A hand-moved measuring arm pivots at its shoulder on this fixed axle. Positions run along the axis from the face against which the first bearing's inner ring seats, positive toward the arm.

1. Two bearings, 15 × 24 × 5 mm, stand 8 mm apart. Beyond them come a code disc hub 4.2 mm long and an M15 × 1 nut 3.5 mm thick, which preloads the pair.
2. The upright's wall lies from -10 to -3. It has an 18 mm bore and four M3 threads on a 28 mm circle, reached from the -10 side.
3. Four leads of 1.5 mm run through the joint and twist through 150°.
4. A sideways push gives 5 N m of bending; the arm's weight adds 20 N.
5. The axis must not shift under load, since any play shows at the tip.

Indoor use, 200 a year.

Play and bending decide this axle. It is turned from stainless 303, and the 15 mm journal is ground so that the inner rings slide on without rocking.

A flange 36 mm across and 3 mm thick screws against the upright's wall, and a 17.98 mm neck centres the axle in the bore. The neck's end forms a 1.5 mm high shoulder for the first inner ring. The journal runs 26 mm from that shoulder, enough for both bearings, the disc hub and the full nut.

The 10 mm bore leaves the leads room to twist; four of them, two by two, measure under 4 mm across. The remaining wall is 2.5 mm. At the shoulder the section modulus is π/32 × (15⁴ - 10⁴) / 15 = 266 mm³, so 5 N m gives 19 MPa, far below the steel's yield. Chamfers at the bore's ends keep sharp edges off the leads.

The part in build123d (millimetres):

```python
"""Shoulder axle."""

from collections import namedtuple
from math import cos, radians, sin
from build123d import *

LEAD_IN = 0.5
SLIP = 0.02
Pair = namedtuple("Pair", "bearing bore outside width gap step disc hub_d hub nut flats nut_h pitch")
SHOULDER_PAIR = Pair("6802", 15, 24, 5, 8, 0.08, 46, 22, 4.2, 22, 20, 3.5, 1)
Metric = namedtuple("Metric", "pitch clear head sink")
M = {1.6: Metric(0.35, 1.8, 3, 3.4), 2: Metric(0.4, 2.4, 3.8, 4.2), 3: Metric(0.5, 3.4, 5.5, 6), 4: Metric(0.7, 4.5, 7, 8), 5: Metric(0.8, 5.5, 8.5, 9.5)}
FLANGE_T = 3
ROOM_FLOOR = 25
AXLE_FLANGE, AXLE_PCD, AXLE_NECK, AXLE_BORE = 36, 28, 18, 10
SHOULDER_SEAT = 15
UP = (0, 0, 1)


def polar(r, angle, about=(0, 0)):
    return about[0] + r * cos(radians(angle)), about[1] + r * sin(radians(angle))


def circle_of(pcd, count, start=45):
    return [polar(pcd / 2, start + 360 * k / count) for k in range(count)]


def at_level(points, z):
    return [(x, y, z) for x, y in points]


def outline(points, mode=Mode.ADD):
    area = sum(a[0] * b[1] - a[1] * b[0] for a, b in zip(points, points[1:] + points[:1]))
    Polygon(*(points if area > 0 else points[::-1]), align=None, mode=mode)


def half_section(points):
    """A lathe section from (diameter, z) corners; a third number chamfers the corner, a fourth rounds it."""
    with BuildSketch(Plane.XZ) as section:
        outline([(p[0] / 2, p[1]) for p in points])
        for d, z, *edge in points:
            if edge:
                corner = section.vertices().sort_by_distance((d / 2, z, 0))[0]
                if len(edge) > 1:
                    fillet(corner, edge[1])
                else:
                    chamfer(corner, edge[0])
    return section.sketch


def cut_holes(profile, mouths, out=UP):
    """Cuts a hole of (diameter, depth) corners at each mouth; out points away from the metal."""
    corners = [(0, 0, -profile[0][1]), *[(d / 2, 0, -z) for d, z in profile]] + [(0, 0, -profile[-1][1])] * (profile[-1][0] > 0)
    tool = Solid.revolve(Face(Wire.make_polygon(corners)), 360, Axis.Z)
    add([tool.moved(Location(Plane(mouth, z_dir=out))) for mouth in mouths], mode=Mode.SUBTRACT)


def plain(d, depth, above=0):
    return [(d, -above), (d, depth)]


def span(pair):
    return 2 * pair.width + pair.gap


def shaft_end(pair):
    return span(pair) + pair.hub + pair.nut_h + 0.3


pair = SHOULDER_PAIR
bore = AXLE_BORE
neck = AXLE_NECK
neck_length = ROOM_FLOOR - SHOULDER_SEAT
flange = AXLE_FLANGE
flange_t = FLANGE_T
pcd = AXLE_PCD
screw = 3

with BuildPart() as shaft:
    back = -neck_length - flange_t
    revolve(half_section([(bore, back, 1), (flange, back, 0.3), (flange, -neck_length), (neck - SLIP, -neck_length), (neck - SLIP, 0, 0.3), (pair.bore, 0),
                          (pair.bore, shaft_end(pair), LEAD_IN), (bore, shaft_end(pair), LEAD_IN)]), Axis.Z)
    cut_holes(plain(M[screw].clear, flange_t), at_level(circle_of(pcd, 4), -neck_length))

result = shaft.part
```
